- This piece closes the right side of a hollow mast, 1,950 mm long and 150 x 150 outside, on which a carriage climbs.
- Datum: mast front face x = 0, centreline y = 0, foot s = 0. The carriage is at +x.
- Front piece: 3 mm thick, its edge ends at y = 72.
- Guide rollers, 49 mm across, axis x = 122, y = 53 to 69, run between a rail (face x = 97) and this part. The trolley between them reaches y = 47 and comes out at the rear.
- Track rollers press outward on the inside at x = 118.5 to 130.5, up to 400 N each.
- Locking pin, 10.8 mm, at x = 69, s = 46. A 16 mm shoulder clamps the wall there.
- Cap screws M6 at x = 30 and 111, s = 1,932.
- Energy chain's fixed end: M4 at x = 22, s = 1,001 and 1,013.
- 200 a year.

Everything here runs on the inside, so the outside can stay plain. One bend is enough: a 150 mm wall and a 25 mm lip at the rear.

I use 3 mm S235, like the front piece it is welded to. The wall's inner face then lies at y = 72 and just covers the front piece's edge, so the joint is an outside corner that a torch reaches along its whole length. The lip's inner face lies at x = 147, which gives the 49 mm roller a 50 mm track. The lip ends at y = 50, 3 mm clear of the trolley.

The pin's hole is 11 mm, an easy fit for a 10.8 mm nose, and leaves a ring of wall for the 16 mm shoulder to clamp. The cap and energy chain get clearance holes. All are laser-cut before bending. The cut edges are broken, and the piece is welded and coated with the mast.

The model, in build123d:

```python
"""Mast side."""

import math
from itertools import pairwise
from build123d import *

X, Y, Z = Vector(1, 0, 0), Vector(0, 1, 0), Vector(0, 0, 1)
CLEAR = {3: 3.4, 4: 4.5, 5: 5.5, 6: 6.6, 8: 9, 10: 11, 12: 13.5}
MAST_L, MAST_D, MAST_HALF, MAST_T, LIP_Y = 1950, 150, 75, 3, 50
LOCK = (69, 46)
CAP_SCREWS = (30, 111)
END_SCREW = 18
LIFT = 1550  # the carriage's travel
LINK_X = 9.5
LINK_SCREWS = ((-12.5, 6), (-12.5, 18))
MOVING_END_S = 220
FIXED_END_S = MOVING_END_S + LIFT / 2


def at(where, way):
    """The place of a part whose z axis points that way."""
    way = Vector(way).normalized()
    return Plane(where, x_dir=Y if abs(way.X) > 0.9 else X - way * way.X, z_dir=way).location


def pegs(d, length, way, *starts, mode=Mode.ADD):
    with Locations(*[at(start, way) for start in starts]):
        Cylinder(d / 2, length, align=(Align.CENTER, Align.CENTER, Align.MIN), mode=mode)


def holes(d, depth, way, *starts):
    pegs(d, depth, way, *starts, mode=Mode.SUBTRACT)


def outline(corners, radius=0):
    """A face through corners (x, y) or (x, y, radius)."""
    face = Face(Wire.make_polygon([c[:2] for c in corners]))
    for c in corners:
        if r := c[2] if len(c) > 2 else radius:
            face = face.fillet_2d(r, [min(face.vertices(), key=lambda v: math.dist((v.X, v.Y), c[:2]))])
    return face if face.normal_at().Z > 0 else -face


def folded(line, thick, radius):
    """The section of a bent sheet that lies to the left of a line."""
    points = [Vector(p) for p in line]
    ways = [(b - a).normalized() for a, b in pairwise(points)]
    lefts = [Z.cross(way) for way in ways]
    offsets = [lefts[0], *((a + b) / (1 + a.dot(b)) for a, b in pairwise(lefts)), lefts[-1]]
    turns = [None, *(a.cross(b).Z > 0 for a, b in pairwise(ways)), None]
    near = [(p.X, p.Y, 0 if left is None else radius + thick * left) for p, left in zip(points, turns)]
    far = [(p.X + o.X * thick, p.Y + o.Y * thick, 0 if left is None else radius + thick * (not left)) for p, o, left in zip(points, offsets, turns)]
    return outline(near + far[::-1])


def mast_side_holes():
    holes(CLEAR[10], 2 * MAST_HALF, Y, (LOCK[0], -MAST_HALF, LOCK[1]))
    holes(CLEAR[6], 2 * MAST_HALF, Y, *[(x, -MAST_HALF, MAST_L - END_SCREW) for x in CAP_SCREWS])


with BuildPart() as side:
    with BuildSketch():
        add(folded([(MAST_D, LIP_Y), (MAST_D, MAST_HALF), (0, MAST_HALF)], MAST_T, MAST_T))
    extrude(amount=MAST_L)
    mast_side_holes()
    holes(CLEAR[4], MAST_T, -Y, *[(LINK_X - x, MAST_HALF, FIXED_END_S + s) for x, s in LINK_SCREWS])

result = side.part
```
